Under the ram of a one-ton press sits a support that the user turns to suit the work. Measure forward from its turning axis.

It rests on two milled iron pads: one from about 52 to 33 mm behind the axis, the other from about 8 mm behind to 59 mm in front. From 13 mm forward the front pad is split by a gap 34 mm wide. An 8 mm spring pin, tight in this piece for 16 mm, turns loosely in the base. The ram, 25 mm square, comes down 29 mm in front of the axis, with an 18 mm round tool that hangs 5 mm below it and must sink in.

Shafts of 7 to 18 mm must be supported closely while they are pressed out downward. Force 9.8 kN. It should lift off by hand. Oily, often knocked. 4,000 a year.

Both pads must carry it in every position, so it is a disc. At 90 mm diameter it overlaps the rear pad and reaches past the ram's front edge at 41.5 mm.

Four slots, 8, 11, 13 and 20 mm wide at mid-thickness, cover the shafts in steps. The widest also swallows the 18 mm tool while the ram's sides land on its edges. All start 17 mm from the axis, so the ram's centre lies well inside them.

Work beside the 8 mm slot loads each side with 4.9 kN, about 12 mm inside the gap's edge. The bridge between opposite slots, 34 mm less the pin hole, 18 mm thick, then bends to about 42 MPa before any twist. Iron could chip at the slot edges; plain cast steel only bruises. It is left soft to save hardening and grinding.

The slots are cast in, with 3° of draft from mid-thickness. Only the two faces and the 8 mm pin hole are machined, and the piece is oiled.

CAD program (CadQuery, mm):

```python
"""Anvil."""

import cadquery as cq

ANVIL_D = 90
ANVIL_T = 18
ANVIL_DRAFT = 3
SLOT_END = 17
SLOTS = (8, 20, 13, 11)  # the widest passes the 18 mm tool and seats the ram
PIN_D = 8


def anvil_casting(stock=0):
    middle = cq.Workplane("XY", origin=(0, 0, ANVIL_T / 2))
    height = ANVIL_T / 2 + stock
    anvil = middle.circle(ANVIL_D / 2).extrude(height, taper=ANVIL_DRAFT)
    for i, width in enumerate(SLOTS):
        slot = (
            middle.center(ANVIL_D / 2, 0)
            .slot2D(ANVIL_D - 2 * SLOT_END, width)
            .extrude(height, taper=-ANVIL_DRAFT)
            .rotate((0, 0, 0), (0, 0, 1), i * 360 / len(SLOTS))
        )
        anvil = anvil.cut(slot)
    return anvil.mirror("XY", (0, 0, ANVIL_T / 2), union=True)


result = anvil_casting().faces(">Z").workplane(origin=(0, 0, 0)).hole(PIN_D)
```
